An antenna has to sit flat on top of a mast, and its screws don't match the mast's. Design the adapter between them.

Take the mast's axis as the datum. The mast ends in a flat 62 mm disc with four M4 threads, 9 mm deep, on a 40 mm circle at 45° to the direction of travel. The antenna is centred on the same axis. It is 68 mm long, 58 mm wide and weighs 0.11 kg, with four M4 threads in its underside at 58 × 48 mm, 10 mm deep.

It stands outdoors, a metre above the sand. Two a year.

The antenna covers the mast's screws, so those go in first and must lie below the surface. I countersink four M4 holes on the 40 mm circle from above. Four plain 4.5 mm holes at 58 × 48 mm take the antenna's screws from below, outside the mast's disc.

Strength asks almost nothing, since the antenna weighs about 1 N. I keep the 12.7 mm thickness of flat 6061 bar. M4 × 20 screws then enter the threads by 7.3 mm on both sides, without bottoming.

The plate is 108 × 70 mm and stands 6 mm to the rear of centre, so its edge projects beyond the antenna all round. Milling in two set-ups makes it, and tumbling takes off the sharp edges.

The model, in CadQuery:

```python
"""Rear plate."""

import cadquery as cq

CLEAR = {2: 2.4, 2.5: 2.9, 3: 3.4, 4: 4.5, 5: 5.5, 6: 6.6}  # ISO 273, medium
SUNK_HEAD = {2: (4.5, 1.3), 2.5: (5.6, 1.5), 3: (6.7, 2), 4: (9, 2.5), 5: (11.2, 3)}  # ISO 10642: head, key
HEAD = dict(pcd=40, n=4, m=4)
PLATE_T = 12.7
REAR_PLATE = dict(size=(108, 70), x=-6)
ANTENNA = dict(pitch=(58, 48), m=4)

plate = REAR_PLATE
unit = ANTENNA

top = (
    cq.Workplane("XY")
    .center(plate["x"], 0)
    .rect(*plate["size"])
    .extrude(PLATE_T)
    .edges("|Z")
    .fillet(3)
    .faces(">Z")
    .workplane(origin=(0, 0, PLATE_T))
    .polarArray(HEAD["pcd"] / 2, 45, 360, HEAD["n"])
    .cskHole(CLEAR[HEAD["m"]], SUNK_HEAD[HEAD["m"]][0], 90)
    .faces(">Z")
    .workplane(origin=(0, 0, PLATE_T))
    .rarray(*unit["pitch"], 2, 2)
    .hole(CLEAR[unit["m"]])
)

result = top
```
